Two hull sections of an underwater vehicle meet at flanged rings, and a two-part steel band pulls them together. Design the piece between band and flanges, one for each half of the band.

From the hull axis and the joint plane: each flange ends at radius 257.5 mm, where it is 4.5 mm thick. Inward its back slopes away at 30 degrees from the joint plane, down to a hub at radius 249. The band is 32 mm wide, with an inside radius of 262.5. It leaves its round shape 12 degrees before the split at each end.

The bolts lie along the tangent at radius 259.5. At one end of each half, bolt and key need a way 14 mm wide. Near each split the flanges are cut back to radius 250, which lets bolt and key past them. At the other end of each half this cut-back reaches 21.5 degrees past the split, and then runs out along a tangent.

Bolt tension is 12 kN. The piece must slide on the flanges as the band tightens, and come off after months in the sea. That makes 100 a year.

The band's pull has to become a squeeze on both flanges, so the shoe is a V groove with flanks at the flanges' own 30 degrees.

At 12 kN the band presses inward with 12,000 / 264 = 45 N/mm. Each flank passes on the same amount, which over its 8 mm is under 6 MPa. 6061 bears that easily. Anodising and PTFE paste help the shoe to slide and come off.

The end without the key way is a weak spot. Up to 25 degrees past the split the cut-back flanges lie inside the shoe's bore, so its last 60 mm have nothing under their flanks. At 25 degrees the bolt's line passes 20 mm from the band's, which bends band and shoe with 12,000 x 20 = 240 N m. The shoe takes six sevenths of that, about 205 N m, but its section of 425 mm3 yields at 240 MPa, or 102 N m. So this end gives inward until its bore, 0.5 mm away, rests on the cut-back flange. The flanges must change: a cut-back that ends 15 degrees past the split still clears bolt and key, and leaves the shoe 91 N m, or 214 MPa.

The section is 30 mm wide and 12 high. The groove's root lies at radius 258.5, 1 mm outside the flange tips, so only the flanks touch and the wedge can't bottom.

A V section is rolled in the softer T4 state and then aged, which wastes far less than cutting an arc from plate. It covers 157.4 degrees, and so backs the band over all of its round part.

A side mill cuts the 14 mm way through one end for bolt and key.

The part in CadQuery (millimetres):

```python
"""Clamp shoe. The band presses this V over both flanges, and so draws the rings together. It is laid in with PTFE paste."""

import math
import cadquery as cq

HULL_R = 266.5
RING_FLANGE_R = 257.5
FLANGE_TIP, FLANGE_SLOPE = 4.5, 30
BAND_T = 4
BAND_SLOT_W = 14
SHOE_W, SHOE_BORE_R, SHOE_ROOT_R, SHOE_START = 30, 250.5, 258.5, 11.3  # it backs the band from knee to knee
SHOE_ANGLE = 180 - 2 * SHOE_START
LUG_R = 259.5
KEY_WAY_R = LUG_R - BAND_SLOT_W / 2


def tan(angle):
    return math.tan(math.radians(angle))


def flange_t(r):
    return FLANGE_TIP + (RING_FLANGE_R - r) * tan(FLANGE_SLOPE)


SHOE_SECTION = [(HULL_R - BAND_T, -SHOE_W / 2), (HULL_R - BAND_T, SHOE_W / 2), (SHOE_BORE_R, SHOE_W / 2), (SHOE_BORE_R, flange_t(SHOE_BORE_R)),
                (SHOE_ROOT_R, flange_t(SHOE_ROOT_R)), (SHOE_ROOT_R, -flange_t(SHOE_ROOT_R)), (SHOE_BORE_R, -flange_t(SHOE_BORE_R)), (SHOE_BORE_R, -SHOE_W / 2)]

shoe = cq.Workplane("XZ").polyline(SHOE_SECTION).close().revolve(SHOE_ANGLE, (0, 0, 0), (0, 1, 0))

# the bolt's way in
key_way = (
    cq.Workplane("XY")
    .box(HULL_R, 2 * HULL_R, BAND_SLOT_W, centered=(False, True, True))
    .translate((-KEY_WAY_R - HULL_R, 0, 0))
    .rotate((0, 0, 0), (0, 0, 1), -SHOE_START)
)

result = shoe.cut(key_way)
```
